The lower arm of a patient couch wears a thin plastic hood that floats on springs, so that it gives way when it meets a shin. People will also step on it. Ribs between hood and arm must take that weight.

- Below: the arm's flat steel top, 480 mm wide, 265 mm above the floor, with openings up to 340 mm wide in its middle.
- Above: the hood's inside, 4 mm ABS, an arc of 1,396 mm radius across the arm, with its crown 331 mm above the floor.
- The hood moves up to 38 mm sideways or lengthwise and takes the ribs along. They may not hold it back.
- Load: 1.5 kN from one foot.
- Five ribs, 250 mm apart along the arm; 20 a year.

Weight has to go straight down while the hood stays free to slide. So each rib is glued to the hood and only rests on the steel, with a flat, smooth lower edge.

I rout it from 10 mm ABS sheet, which leaves the lower edge smooth; a laser would melt and char ABS this thick, and drive hydrogen cyanide out of it. It is the hood's own material, so it bonds well and moves with it in heat, and plastic slides on painted steel without scoring it. The upper edge follows the hood's arc at a radius of 1,395.9, which leaves 0.1 for glue. That makes the rib 66 high in the middle and 45 at its ends.

It is as wide as the arm's top, 480. Over the widest opening it stands on 70 at each end, and when pushed 38 aside still on 32 at one of them. A foot in the middle bends it there with 1,500 × 0.34 / 4 = 128 N·m. At 66 high and 10 thick that gives 18 MPa, which ABS bears.

The part in CadQuery (millimetres):

```python
"""Hood rib. y is the height above the room's floor."""

import cadquery as cq

HOOD_WALL = 4
HOOD_TOP = 335
HOOD_CROWN = 1400
GLUE = 0.1
BEAM_R = 239.8
BEAM_Z = (25, 265)
HOOD_RIB_T = 10

crown = (
    cq.Workplane("XY")
    .center(0, HOOD_TOP - HOOD_CROWN)
    .circle(HOOD_CROWN - HOOD_WALL - GLUE)
    .extrude(HOOD_RIB_T)
)

result = (
    cq.Workplane("XY", origin=(0, BEAM_Z[1] + GLUE, 0))
    .box(2 * BEAM_R, HOOD_TOP, HOOD_RIB_T, centered=(True, False, False))
    .intersect(crown)
)
```
